- Job: close the top of the gap between a pallet stacker's moving mast and its battery bay, so that nobody can push a hand or a tool into the mast.
- Datum: the mast's front face is x = 0, forward positive; heights are from the floor.
- Sides: two 10 mm steel side plates, 772 mm apart inside, top edges at 850 mm. Each has a cut-out in its top edge that starts at x = 28.
- Below: a 1.5 mm guard sheet with its front face at x = 22 and its top edge at 790 mm.
- Behind: a sensor wire runs up at x = 8, and two lugs of the rising carriage pass with their front edges at x = 12.
- In front: two lift cylinders reach back to x = 27.
- Three M6 button-head screws (head 10.5 mm) at x = 88, height 830, and 220 mm right, 0 and 130 mm left of centre, are driven from behind through this part.
- Load: a 100 N push at mid-length, without touching anything behind.
- Indoors; 200 a year.

The part has to bridge 772 mm, stay between the lugs at x = 12 and the cylinders at x = 27, and resist a push. A flat strip does it: 772 x 60 mm, filling the height from the guard's edge to the top of the side plates.

Thickness comes from the push. With welded ends, a 4 mm strip bends 100 x 772³ / (192 x 210,000 x 320) = 3.6 mm. A strip as thin as the 1.5 mm guard would be 19 times softer in bending. At 4 mm, with its front face in line with the guard's, the strip lies from x = 18 to 22. That leaves 6 mm to the lugs and 5 to the cylinders.

Stiffness decides and strength doesn't, so plain S235 is enough. It is laser-cut, welded in and powder-coated with the frame. Three 14 mm holes let the driver and the 10.5 mm screw heads through.

The part in FreeCAD (millimetres):

```python
"""Rear band, drawn lying flat: x runs to the left, y is the height from the floor, and z = 0 is the rear face, 18 mm in front of the mast."""

import FreeCAD as App
import Part
from FreeCAD import Vector


HALF_WIDTH = 400
CLAD_WALL = 4
CHASSIS_Z1 = 850
PLATE = 10
STEEL_HALF = HALF_WIDTH - CLAD_WALL
INNER_HALF = STEEL_HALF - PLATE
BAND_T = 4
BAND_Z = 790
BAY_SCREWS = [(y, 830) for y in (-220, 0, 130)]


part = Part.makeBox(2 * INNER_HALF, CHASSIS_Z1 - BAND_Z, BAND_T, Vector(-INNER_HALF, BAND_Z, 0))
holes = [Part.makeCylinder(14 / 2, BAND_T, Vector(u, v, 0)) for u, v in BAY_SCREWS]  # for the driver

result = part.cut(holes)
Part.show(result)
```
